This piece shapes the beam of an underwater lamp and holds its lens in. The lamp must light a slab of water about 26 mm thick, evenly over the 180 mm that a camera sees, with no stray light beside it.

Datum: the middle of the lamp carrier's front face, which is 308 x 43 mm. An acrylic strip lens, 307.4 x 29 x 2 mm, lies loose in a rebate 2.2 mm deep in that face. Eight M3 threads stand at x = ±45 and ±135, y = ±18. Covers overlap the carrier by 2 mm at each end, so stay within 304 mm. Everything sits in dry gas behind glass. The lamp flashes briefly and stays cool. Ten pieces a year.

The slit is 250 x 26 mm. Its width gives the slab its thickness, and its length runs 35 mm past the camera's field at each end, so the dimmer ends of the beam fall outside the picture.

The lens is 29 mm wide, so the mask overlaps it by 1.5 mm along both sides. That keeps the lens in its rebate and still leaves it 0.2 mm of play, so that acrylic, which grows more with heat than metal does, isn't pinched.

The plate is 298 mm long, 3 mm clear of the covers at each end, and as wide as the carrier. It is aluminium sheet 1.21 mm thick, laser-cut with slit and holes in one pass and anodised black, so that light striking its face isn't thrown back into the lamp. Eight screws along both edges hold so thin a strip flat.

The model, in FreeCAD:

```python
"""Slit mask."""

import FreeCAD as App
import Part
from FreeCAD import Vector

CLEAR = {3: 3.4, 4: 4.5, 5: 5.5, 6: 6.6, 8: 9}
CARRIER_W = 43
CARRIER_BOLT_V = 18
MASK_L, MASK_T, SLIT_L, SLIT_W, MASK_PITCH = 298, 1.21, 250, 26, 90
SIDES = (-1, 1)


def corners(width, height):
    return [(i * width / 2, j * height / 2) for i in SIDES for j in SIDES]


MASK_BOLTS_AT = corners(MASK_PITCH, 2 * CARRIER_BOLT_V) + corners(3 * MASK_PITCH, 2 * CARRIER_BOLT_V)


def rounded_box(width, height, thickness, corner):
    box = Part.makeBox(width, height, thickness, Vector(-width / 2, -height / 2, 0))
    upright = [e for e in box.Edges if e.BoundBox.ZLength > thickness / 2]
    return box.makeFillet(corner, upright)


def plate(width, height, thickness, holes, d, corner=2):
    drills = [Part.makeCylinder(d / 2, thickness, Vector(x, y, 0)) for x, y in holes]
    return rounded_box(width, height, thickness, corner).cut(drills)


mask = plate(MASK_L, CARRIER_W, MASK_T, MASK_BOLTS_AT, CLEAR[3])
mask = mask.cut(rounded_box(SLIT_L, SLIT_W, MASK_T, 1))

result = mask
Part.show(result)
```
